- Guards the lower end of an air muscle that hangs in front of a wearer's thigh, where hands and trouser cloth pass.
- Datum: muscle axis, at the upper face of its end flange. z up, y backward.
- Flange: 52 mm across, 3 thick, below z 0. Above it a crimped sleeve, 49 mm across, to z 18; beyond that the hose swells.
- A 3 mm rope leaves downward on the axis.
- Behind the axis, a rope wheel's guard, 17.4 mm wide and 30 mm in radius, is centred at y 25. Depending on leg length its top stands anywhere below z −3.
- Two plates flank that wheel outside x ±22; their front edges reach y 12. The wheel's pin crosses to them in spacers 16 mm across.
- The thigh tube's face is at y 43. The muscle rises past it by 52 mm in work.
- No load but knocks. Four a year.

This is a light guard with an odd cut-out, needed four times a year, so it is printed in PA12.

It is a cup 66 mm across and 54 mm high. With its back cut away it passes the thigh tube with 31 mm to spare. It reaches z 22, just past the crimp, and ends below in a 21 mm rounding that cloth slides over. A 3 mm ledge inside meets the flange's underside, where the collar is bonded. The seat wraps well over half of the flange, so the collar cannot come off sideways.

The back is cut away at y 12, 5 mm ahead of the spacers, and further forward at the sides, to clear the two plates. A slot 19.4 mm wide lets the wheel's guard rise into the cup with 1 mm a side when the leg is set short. The rope passes a 22.4 mm hole in the floor. With the sloping side cuts alone, the seat would end at y 10.2 in two edges of 37°, and the wall below it at y 13.1 in two of 25°, on which cloth and fingers can catch. The seat is therefore cut square at y 9, since a cut at y 11 would pass behind its tips, and the wall ends square at the back's y 12. That leaves flats 1.5 mm wide on the seat and 1.1 mm on the wall.

The model, in OpenSCAD:

```openscad
// Bottom collar. A domed guard over the knee muscle's tail, open toward the thigh's plates; the idler and its guard enter its slot when the thigh is set short.

$fn = 192;

TUBE_W = 44;
SIDE = TUBE_W / 2;
GRIP = 18;
KNEE_FLANGE_D = 52;
KNEE_TAIL_FLANGE = 3;
COLLAR_BOTTOM_D = 66;
COLLAR_BOTTOM_H = 54;
COLLAR_BACK = 12;
KNEE_PULLEY_T = 12;
SHROUD_WALL = 2;
SHROUD_PLAY = 0.7;
SHROUD_HALF = KNEE_PULLEY_T / 2 + SHROUD_PLAY + SHROUD_WALL;

r = COLLAR_BOTTOM_D / 2;
seat = KNEE_FLANGE_D / 2 + 0.2;
top = GRIP + 4;
low = top - COLLAR_BOTTOM_H;
hole_r = SHROUD_HALF + 2.5;
eps = 1;

// Points on an arc round (x, y), from angle a to angle b.
function arc(x, y, radius, a, b, steps = $fn / 4) =
    [for (i = [0 : steps]) let (t = a + (b - a) * i / steps)
        [x + radius * cos(t), y + radius * sin(t)]];

// The profile that the collar is revolved from: (radius, z).
module half_section() {
    polygon(concat(
        [[seat, top]],
        arc(r - 1.5, top - 1.5, 1.5, 90, 0),
        arc(r - 21, low + 21, 21, 0, -90),
        [[hole_r, low], [hole_r, low + 3]],
        arc(seat - 3 - 11, low + 3 + 11, 11, -90, 0),
        [[seat - 3, -KNEE_TAIL_FLANGE], [seat, -KNEE_TAIL_FLANGE]]
    ));
}

module back() {
    polygon([
        [r, COLLAR_BACK - 7], [r, r + eps], [-r, r + eps], [-r, COLLAR_BACK - 7],
        [1 - SIDE, COLLAR_BACK], [SIDE - 1, COLLAR_BACK]
    ]);
}

module collar() {
    difference() {
        rotate_extrude() half_section();

        translate([-SHROUD_HALF - 1, 0, -COLLAR_BOTTOM_H])
            cube([2 * SHROUD_HALF + 2, r + 1, COLLAR_BOTTOM_H]);

        // its flat runs out to the wall below the seat, and blunts the wall's two edges
        linear_extrude(2 * COLLAR_BOTTOM_H, center = true) back();

        // blunts the seat's two tips
        translate([-r, COLLAR_BACK - 3, -KNEE_TAIL_FLANGE])
            cube([2 * r, r, COLLAR_BOTTOM_H]);
    }
}

collar();
```
